Each finger of a gripper is a soft moulding, held between two of these plates, one above and one below. The plates connect it to the two arms that move it.

Datum: the driven arm's pivot, x toward the fingertip, y outward. The idler link's pivot is at (−8, 21). The finger's root is held by two screws at (10.5, 1.5) and (12, 11). All four are M3 screws that run through both plates and clamp the stack.

A stalled grip on a finger that is blocked wide open loads the driven pivot with up to 500 N and the idler pivot with 380 N. The plate beside the arms takes nearly all of it. Left and right fingers are mirror images; avoid two versions if you can. Stay within 36 x 34 mm. With four per gripper we need 4,000 a year.

Four holes in one plane make this a flat plate: 2 mm 5052-H32, laser-cut. Being flat, it can be turned over, so a single version serves above and below, left and right.

The worst pressure is at the driven pivot, 500 / (3 × 2) = 83 MPa on the screw, which the sheet bears.

The outline is a four-sided shape drawn close round the holes. The corners at the two pivots have a 3.8 mm radius, and at least 1.6 mm of metal is left round every hole. The holes are 3.4 mm, plain clearance, because the screws clamp the plates and nothing turns in them.

A small three-cornered window sits between the holes. It takes off about 0.4 g and leaves webs of 3 mm or more, so the paths between pivots and finger screws stay whole.

The part in CadQuery (millimetres):

```python
"""Carrier."""

import cadquery as cq

SHEET = 2  # 5052-H32
CLEAR_M3 = 3.4
LINK_BACK = 8
LINK_OUT = 21
EYE_R = 3.8
CARRIER_CORNERS = [(15, -EYE_R), (18.5, 16)]
CARRIER_WINDOW = [(4.5, 5.5), (6.5, 12.5), (-3, 15.5)]
ROOT_SCREWS = [(10.5, 1.5), (12, 11)]


def holes(places, d):
    """Cutters for round holes through the sheet."""
    return cq.Workplane("XY").pushPoints(places).circle(d / 2).extrude(SHEET)


pivots = [(0, 0), (-LINK_BACK, LINK_OUT)]
outline = [(-2.6, -EYE_R), *CARRIER_CORNERS, (-LINK_BACK - 6.4, LINK_OUT + 5.6)]
window = cq.Workplane("XY").polyline(CARRIER_WINDOW).close().offset2D(1).extrude(SHEET)

carrier = (
    cq.Workplane("XY")
    .polyline(outline)
    .close()
    .extrude(SHEET)
    .edges("|Z")
    .filter(lambda e: e.Center().x < 0)
    .fillet(EYE_R)
    .edges("|Z")
    .filter(lambda e: e.Center().x > ROOT_SCREWS[1][0])
    .fillet(1)
    .cut(window)
    .cut(holes(pivots + ROOT_SCREWS, CLEAR_M3))
)

result = carrier
```
